The lid of a rescue vehicle's electrical hull is also its load bed: it must press a foam gasket on the hull's rim and carry a kit case of up to 15 kg that two elastic cords with 3 mm wire hooks hold down. From the hull's centre, the rim is 490 mm wide in x and 430 mm long in y, with M6 threads at x = −150, 0 and 150 on y = ±202 and at y = −170, 0 and 170 on x = ±232; the case is 350 mm wide over its lips, centred at x = −70, and stands on feet 240 by 360 mm apart, in four low steel cups that are welded to the lid's floor afterwards and keep it from sliding. Hands reach in at any time, it lives in rain, 100 are made a year, and the shop's deburring drum takes nothing over 300 mm.

Lid and bed can be one sheet: a flat floor for the gasket, with both sides folded up for the hooks. Laser cutting and two bends do it in 2 mm S235, with no tooling for 100 pieces.

The floor covers the rim's full 430 mm length. It is 544 mm wide, so the upright sides stand outside the rim and leave room beside the case. The ends have no lip, and rain can run off. Twelve 6.6 mm holes match the rim's threads. These run right through into the hull, so each screw needs a bonded seal under its head to keep rain out.

The sides rise 78 mm and slope down toward the ends. Rows of 56 × 34 mm windows with long slits below them give the hooks a choice of places at two heights, so the cords can be drawn across the case at different angles. Every opening has 3 mm corners. The piece is too long for the drum, so the edges that hands meet get a 0.3 mm chamfer by hand, which the program doesn't draw. Then, once the cups are welded on, the lid is painted, since bare S235 would rust in the rain.

The part in CadQuery (millimetres):

```python
"""Tray. The tub's lid and the load bed, with lattice sides."""

import cadquery as cq

SIDES = (-1, 1)
CLEAR = {3: 3.4, 4: 4.5, 5: 5.5, 6: 6.6, 8: 9, 10: 11}  # clearance holes
SHEET = 2
TUBE = 25
SIDE_X = 257.5
TUB_X = SIDE_X - TUBE / 2
TUB_Y = 215
TUB_HIGH = 394
RIM_W = 24
RIM_THICK = 6
GASKET_GAP = 2
TRAY_Z, TRAY_X, TRAY_TOP, TRAY_TOP_Y, TRAY_KNEE = TUB_HIGH + RIM_THICK + GASKET_GAP, 272, 480, 160, 428
TRAY_SCREWS = [(x, s * (TUB_Y - RIM_W / 2 - 1)) for s in SIDES for x in (-150, 0, 150)] + [(s * (TUB_X - RIM_W / 2 - 1), y) for s in SIDES for y in (-170, 0, 170)]
WINDOW, WINDOW_PITCH, WINDOW_Z, SLIT, SLIT_Z = (56, 34), 68, 451, (122, 9), 419.5


def both(points):
    """The right half of an outline, and its mirror image."""
    return [*points, *[(-p[0], p[1]) for p in points[::-1]]]


z = lambda at: at - TRAY_Z
x, top = TRAY_X - SHEET, z(TRAY_TOP)

inside = (
    cq.Workplane("XY", origin=(0, 0, SHEET))
    .box(2 * x, 2 * TUB_Y, top, centered=(True, True, False))
    .edges("|Y and <Z")
    .fillet(SHEET)
)
tray = (
    cq.Workplane("YZ", origin=(-TRAY_X, 0, 0))
    .polyline(both([(TUB_Y, 0), (TUB_Y, z(TRAY_KNEE)), (TRAY_TOP_Y, top)]))
    .close()
    .extrude(2 * TRAY_X)
    .edges("|X and (not <Z)")
    .fillet(6)
    .edges("|Y and <Z")
    .fillet(2 * SHEET)
    .cut(inside)
)

low, high, first = z(WINDOW_Z) - WINDOW[1] / 2, z(WINDOW_Z) + WINDOW[1] / 2, 2.5 * WINDOW_PITCH - WINDOW[0] / 2
windows = (
    cq.Workplane("YZ", origin=(-TRAY_X, 0, z(WINDOW_Z)))
    .rarray(WINDOW_PITCH, 1, 4, 1)
    .rect(*WINDOW)
    .extrude(2 * TRAY_X)
    .edges("|X")
    .fillet(3)
)
slits = (
    cq.Workplane("YZ", origin=(-TRAY_X, 0, z(SLIT_Z)))
    .rarray(2 * WINDOW_PITCH, 1, 3, 1)
    .rect(*SLIT)
    .extrude(2 * TRAY_X)
    .edges("|X")
    .fillet(3)
)
end_window = (
    cq.Workplane("YZ", origin=(-TRAY_X, 0, 0))
    .polyline([(first, low), (first + 49, low), (first + 13, high), (first, high)])
    .close()
    .extrude(2 * TRAY_X)
    .edges("|X")
    .fillet(3)
)
screws = cq.Workplane("XY").pushPoints(TRAY_SCREWS).circle(CLEAR[6] / 2).extrude(SHEET)

result = (
    tray.cut(windows)
    .cut(slits)
    .cut(end_window)
    .cut(end_window.mirror("XZ"))
    .cut(screws)
)
```
